A receiver's T-shaped aerial, up to 3.5 mm across, has to lie straight across the tail of a quadcopter, safe from knocks, with its lead running forward from the middle.

The place is between two decks 6 mm apart, each 2.5 mm thick. Datum: the lower deck's top, midway between two metal spacers at x = ±10.25, each 6 mm across and 6 mm long, which carry the tail screws' clamp. The decks are 26 mm wide here and end 7.3 mm behind the spacers. A notch in the end of each narrows from 16 mm wide to 7 mm, 2.5 mm behind the spacers.

Two 4.5 mm battery leads enter from above at x = ±3.6, already bending forward. Between the decks they stay at least 1.8 mm ahead of the spacers' centres, and they need a clear way.

The holder should keep the spacers in place during assembly. Tail-first landings are common. Order quantity: 2,000 a year.

As the tail meets the ground first, I make this of TPU, injection moulded, and let it stand 5.7 mm beyond the decks as a buffer.

The aerial lies in a cross slot, 3.8 mm high and 5.3 mm from front to back, with its middle 7.35 mm behind the spacers. That leaves 2.9 mm of TPU behind it, 0.9 mm at the cheeks, and at least 1 mm above and below.

The slot's length from front to back is for putting the aerial in. The slot is closed all round, so one leg has to pass through its first half with the lead folded in front of it: a 3.5 mm leg and a 1.5 mm lead need 5 mm, 1.2 mm more than a round 3.8 mm bore would have. Once in, the aerial has 1.8 mm of play from front to back. Over the holder's 32 mm it can lie about 3° askew, which reception won't notice.

The body fills the 6 mm between the decks. Its holes for the spacers are 5.9 mm, so they grip the metal and the parts go in together; the screws clamp the spacers and not the TPU.

Cheeks outside the spacers wrap the edges of both decks, and a tongue drops into the lower deck's notch. These keep the holder square.

In front, an opening 12.4 mm wide at the bottom and 12.2 mm at the top lets the battery leads through, which take 11.7 mm. It narrows toward the back to 3.9 mm, where it breaks into the slot, so the aerial's own lead comes out there. Two shallow grooves cross the underside of the tail.

The upright walls lean 1° for the mould, which takes 0.2 mm off the top of the 11 mm cheeks. Walls of 2.5 mm or less stay straight, and so do the spacers' holes, which have to grip over their whole length.

The part in CadQuery (millimetres):

```python
"""Receiver antenna holder.

z = 0 is the lower deck's underside, 2.5 below the brief's datum. The spacers stand at y = 74, and +y points to the tail.
"""

import cadquery as cq

PLATE_T = 2.5
ARM_T = 6
Z_BOTTOM = 4  # the lower deck's underside, above the floor
Z_ARM = Z_BOTTOM + PLATE_T
Z_MIDDLE = Z_ARM + ARM_T
Z_DECK = Z_MIDDLE + PLATE_T
GRIP = 0.1
DRAFT = 1  # on the tall walls
TAIL_X, TAIL_Y = 10.25, 74  # the spacers' axes


def flip_x(corners):
    return [(-x, y, *rest) for x, y, *rest in reversed(corners)]


def whole(half):
    return half + flip_x([c for c in half if c[0]])


def pair(x, y):
    return [(x, y), (-x, y)]


def profile(corners):
    """The closed sketch through the corners, each rounded to its radius."""
    sketch = cq.Sketch().polygon([c[:2] for c in corners + corners[:1]])
    for x, y, radius in [c for c in corners if len(c) > 2]:
        sketch = sketch.vertices(cq.selectors.NearestToPointSelector((x, y, 0))).fillet(radius).reset()
    return sketch


TAIL_SCREWS = pair(TAIL_X, TAIL_Y)
LEADS_HALF = 6.2
HOLDER_X = 16.2
HOLDER_Y = 70
HOLDER_END = 87
CHEEK = [(HOLDER_Y, PLATE_T), (75, PLATE_T), (77.5, 0, 1), (83.5, 0, 1.5), (85.3, 2.5, 2), (85.3, 6.5, 2), (79.5, 11, 2), (HOLDER_Y, 11)]
HOLDER_BODY = [(HOLDER_Y, PLATE_T), (81.6, PLATE_T), (82.8, 1.3), (HOLDER_END, 1.3, 0.6), (HOLDER_END, 6.5, 1), (84, PLATE_T + ARM_T), (HOLDER_Y, PLATE_T + ARM_T)]
HOLDER_BAR_X = 13.9
HOLDER_WINDOW = whole([(LEADS_HALF, HOLDER_Y - 1), (LEADS_HALF, 73.4), (2, 77.6, 0.5), (2, 79.5)])  # rounded where the aerial's lead comes out
HOLDER_TONGUE = whole([(5.8, 79.5), (9, 82.9)])  # reaches 1.2 down into the rear of the lower deck's notch
AERIAL_Y, AERIAL_Z = 81.35, 5.4
AERIAL_SLOT = (5.3, 3.8)  # front to back, and height: a leg passes with the lead folded in front of it
HOLDER_GROOVES, HOLDER_GROOVE = (83.6, 85.2), (20, 0.6, 0.4)
SPACER_D = 6


def footprint(half_width):
    """The plan from which the drafted outer walls rise, 1 below the cheeks."""
    return (
        cq.Workplane("XY", origin=(0, (HOLDER_Y + HOLDER_END) / 2, -1))
        .rect(2 * half_width, HOLDER_END - HOLDER_Y)
        .extrude(Z_DECK, taper=DRAFT)
    )


cheek_x = TAIL_X + SPACER_D / 2 + GRIP
body = (
    cq.Workplane("YZ")
    .placeSketch(profile(HOLDER_BODY))
    .extrude(HOLDER_BAR_X, both=True)
    .intersect(footprint(HOLDER_BAR_X))
)
cheek = (
    cq.Workplane("YZ", origin=(cheek_x, 0, 0))
    .placeSketch(profile(CHEEK))
    .extrude(HOLDER_X - cheek_x)
    .intersect(footprint(HOLDER_X))
)
tongue = (
    cq.Workplane("XY", origin=(0, 0, PLATE_T))
    .polyline(HOLDER_TONGUE)
    .close()
    .extrude(HOLDER_BODY[2][1] - PLATE_T)
)
window = (
    cq.Workplane("XY", origin=(0, 0, PLATE_T))
    .placeSketch(profile(HOLDER_WINDOW))
    .extrude(Z_DECK, taper=DRAFT)
)
aerial_slot = (
    cq.Workplane("YZ")
    .center(AERIAL_Y, AERIAL_Z)
    .slot2D(*AERIAL_SLOT)
    .extrude(HOLDER_X, both=True)
)
grooves = (
    cq.Workplane("XY", origin=(0, 0, HOLDER_BODY[2][1]))
    .pushPoints([(0, y) for y in HOLDER_GROOVES])
    .box(*HOLDER_GROOVE, centered=(True, True, False))
)
spacers = cq.Workplane("XY").pushPoints(TAIL_SCREWS).circle((SPACER_D - GRIP) / 2).extrude(Z_DECK)

result = (
    body.union(cheek)
    .union(cheek.mirror("YZ"))
    .union(tongue)
    .cut(window)
    .cut(aerial_slot)
    .cut(grooves)
    .cut(spacers)
)
```
